This is the top of the round cover over a motor drive; 20 a year. Heights are measured down from its topmost face.

- A 90 mm shaft turns in its centre. A rubber lip on the shaft runs on the top face at about 104 mm diameter.
- Under it stands a bearing housing: 156 mm in diameter up to 9 below the datum, then a 286 mm flange whose screw heads reach to 51 below.
- It stands on four mild steel posts, 3 mm thick, 19° wide, with their outside on a 323 mm radius and their tops 122 below the datum.
- Thin side panels lap the outside of its lower edge by 4 mm.

It carries no load beyond a leaning hand. Spills and disinfectant land on it and must not reach the drive.

Everything here is round, and 20 a year won't pay for a press tool. I spin it in one piece from a 1.9 mm DC01 disc over a mandrel, trim it, weld it to the posts and powder coat it. DC01 forms well and welds to the posts.

A boss, 286 mm across at the top, rises over the bearing housing. Its underside clears the housing by about 7 mm. The boss wall leans out 5 mm over 42, so the work comes off the mandrel. From its foot the crown falls outward by 10 mm in 175, so liquid runs off it.

The side panels lap outside the rim, so their top edges catch what runs down, and a bare lap of 4 mm would let it seep in behind them. So once the cover is coated and the panels are screwed on, I seal each panel's whole top edge to the rim with a 3 mm bead of neutral-cure silicone. It must be cut to take a panel off, and renewed whenever that panel has been off.

The centre hole is 96 mm, 3 mm clear of the shaft all round, and leaves a flat ring for the rubber lip. The shoulder has a 50 mm inside radius, the boss's bends 9 mm. The straight rim ends at 122, flush with the posts' outside, for a butt weld.

The model, in CadQuery:

```python
"""Dome. Dome and boss in one spinning; the boss's top is on z = 0 and the rim lies toward +z."""

import cadquery as cq

DRUM_R, DOME_T = 323, 1.9
DOME_RIM, SHOULDER_Z, SHOULDER_R, CROWN_Z = 298, 368, 50, 378  # the side panels' top edges are sealed to the rim with silicone
BOSS_R, BOSS_LEAN, BOSS_TOP, BOSS_EDGE = 143, 5, 420, 9
BOSS_HOLE = 96


def figure(*points):
    """A polygon; a third number rounds that corner."""
    corners = [p[:2] for p in points]
    sketch = cq.Sketch().polygon(corners + corners[:1])
    for x, y, radius in [p for p in points if len(p) > 2]:
        sketch = sketch.vertices(cq.selectors.NearestToPointSelector((x, y, 0))).fillet(radius).reset()
    return sketch


def strip(thick, *points):
    """Section of bent sheet, which lies to the left of the line; a third number is the inside radius of that bend."""
    ways = [(cq.Vector(*b[:2]) - cq.Vector(*a[:2])).normalized() for a, b in zip(points, points[1:])]
    near, far = [], []
    for p, a, b in zip(points, ways[:1] + ways, ways + ways[-1:]):
        shift = cq.Vector(-a.y - b.y, a.x + b.x) * (thick / (1 + a.dot(b)))
        left = a.cross(b).z > 0
        near.append((p[0], p[1], *[r + thick * left for r in p[2:]]))
        far.append((p[0] + shift.x, p[1] + shift.y, *[r + thick * (not left) for r in p[2:]]))
    return figure(*near, *far[::-1])


section = strip(
    DOME_T,
    (BOSS_HOLE / 2, 0),
    (BOSS_R, 0, BOSS_EDGE),
    (BOSS_R + BOSS_LEAN, BOSS_TOP - CROWN_Z, BOSS_EDGE),
    (DRUM_R, BOSS_TOP - SHOULDER_Z, SHOULDER_R),
    (DRUM_R, BOSS_TOP - DOME_RIM),
)
dome = cq.Workplane("XZ").placeSketch(section).revolve(360, (0, 0, 0), (0, 1, 0))

result = dome
```
